The belt housing on the side of a linear axis is open at the front so that the belt and the motor's pulley can be fitted. Its lower part needs a lid.

- Housing front: flat, 46 mm wide, with 4 mm corner radii. Measured down from the drive shaft, it ends at 84 mm.
- Above the lid sits another cap, whose lower edge is at 23 mm. The two must not press on each other.
- M3 threads, 6 mm deep, at ±19 mm from the middle, 27.5 and 79.5 mm down.
- The lid keeps out chips and fingers and carries no working load. It comes off when the belt is changed.
- It may stand out up to 8 mm, screw heads included.
- Yearly number: 300.

A flat plate does this job, so I laser-cut it from 3 mm 6061-T6 sheet, tumble off the burr and anodise it black to match the housing. There is no tool to pay for.

The outline follows the housing: 46 mm wide with 4 mm corners. The top edge is at 23.2 mm, which leaves a 0.2 mm seam to the cap above, so the lid never carries that cap's bolting forces.

At 3 mm the plate stays flat between screws 52 mm apart and doesn't drum. M3 × 8 button screws then reach 5 mm into the 6 mm threads, and their heads bring the height to under 5 mm. The four holes are 3.4 mm, plain clearance, since nothing has to be located by the lid. No countersinks are needed, so the laser finishes the shape in one step.

The part in build123d (millimetres):

```python
"""Lower cover."""

from build123d import *

SIDE = 46  # width of the housing and the lid
HALF = SIDE / 2
CORNER = 4
AXIS_Z = 84  # drive shaft, the origin here, above the foot of the belt housing
THREAD = {2.5: (0.45, 2.9), 3: (0.5, 3.4), 4: (0.7, 4.5), 5: (0.8, 5.5), 6: (1, 6.6)}
LOWER_COVER_T = 3
SEAM = 0.2  # outer cap to lower cover
COVER_SCREWS = [(a * 19, b) for a in (-1, 1) for b in (-27.5, -79.5)]


def outline(corners):
    """A face through corners (x, y) or (x, y, radius), taken anticlockwise."""
    if sum(a[0] * b[1] - b[0] * a[1] for a, b in zip(corners, corners[1:] + corners[:1])) < 0:
        corners = corners[::-1]
    with BuildSketch() as sketch:
        with BuildLine():
            FilletPolyline(*[c[:2] for c in corners], radius=[c[2] if len(c) > 2 else 0 for c in corners], close=True)
        make_face()
    return sketch.sketch


def both_sides(corners):
    """The right half of an outline, from the bottom up, closed by its mirror image."""
    return [*corners, *[(-c[0], *c[1:]) for c in reversed(corners)]]


def square_corners(bottom=-HALF, top=HALF):
    return both_sides([(HALF, bottom, CORNER), (HALF, top, CORNER)])


def lower_cover_corners():
    return square_corners(-AXIS_Z, -HALF - SEAM)


with BuildPart() as cover:
    extrude(outline(lower_cover_corners()), LOWER_COVER_T)
    with Locations(*COVER_SCREWS):
        Hole(THREAD[3][1] / 2)

result = cover.part
```
